A low guard round the front of a gantry is made of frames 305 mm high, whose 20 mm square top and bottom rails end at 45 degrees. This piece closes the end of a frame. M6 bolts, 113.5 mm above and below its middle, join the frames to each other and to the gantry; depending on the place, they pass through it in the frame's plane or square to it, and each clamps with about 9 kN. People lean on the guard and it is knocked by trolleys. Six go into each gantry, 180 a year in all.

The bolts decide the section. They clamp right through the piece, and the thin wall of a hollow section would dish under their heads and let the joint work loose. A solid 20 mm square S235 bar can't be crushed that way. It weighs 0.9 kg, which doesn't matter on a fixed guard.

Both ends are sawn at 45 degrees to meet the rails, with a long side of 305 mm. The corners then close without caps.

At each bolt height I drill 6.6 mm holes both ways. They cross in the middle, but at least 6.7 mm of metal stays on each side. One part then fits all six places, and nobody has to sort left from right. The holes lie 39 mm from the ends, clear of the corner welds.

The model, in CadQuery:

```python
"""Guard upright. Solid bar, which the bolts can't crush; drilled both ways, so that it serves the guard and its returns."""

import cadquery as cq

SIDES = (-1, 1)
CLEAR = {3: 3.4, 4: 4.5, 5: 5.5, 6: 6.6, 8: 9, 10: 11, 12: 13.5}  # clearance holes by thread
GUARD_ZS = (760, 1065)
GUARD_TUBE = 20
GUARD_BOLT_DROP = 39
GUARD_H, GUARD_Z = GUARD_ZS[1] - GUARD_ZS[0], sum(GUARD_ZS) / 2
GUARD_BOLT_ZS = [GUARD_Z + s * (GUARD_H / 2 - GUARD_BOLT_DROP) for s in SIDES]


def mitred(length):
    """A guard member along X with both ends mitred; its long side is +Y."""
    half = GUARD_TUBE / 2
    return (
        cq.Workplane("XY")
        .polyline([(-length / 2, half), (GUARD_TUBE - length / 2, -half), (length / 2 - GUARD_TUBE, -half), (length / 2, half)])
        .close()
        .extrude(half, both=True)
    )


bolts = [(z - GUARD_Z, 0) for z in GUARD_BOLT_ZS]

upright = (
    mitred(GUARD_H)
    .faces(">Z").workplane(origin=(0, 0, 0))
    .pushPoints(bolts)
    .hole(CLEAR[6])
    .faces(">Y").workplane(origin=(0, 0, 0))
    .pushPoints(bolts)
    .hole(CLEAR[6])
)

result = upright
```
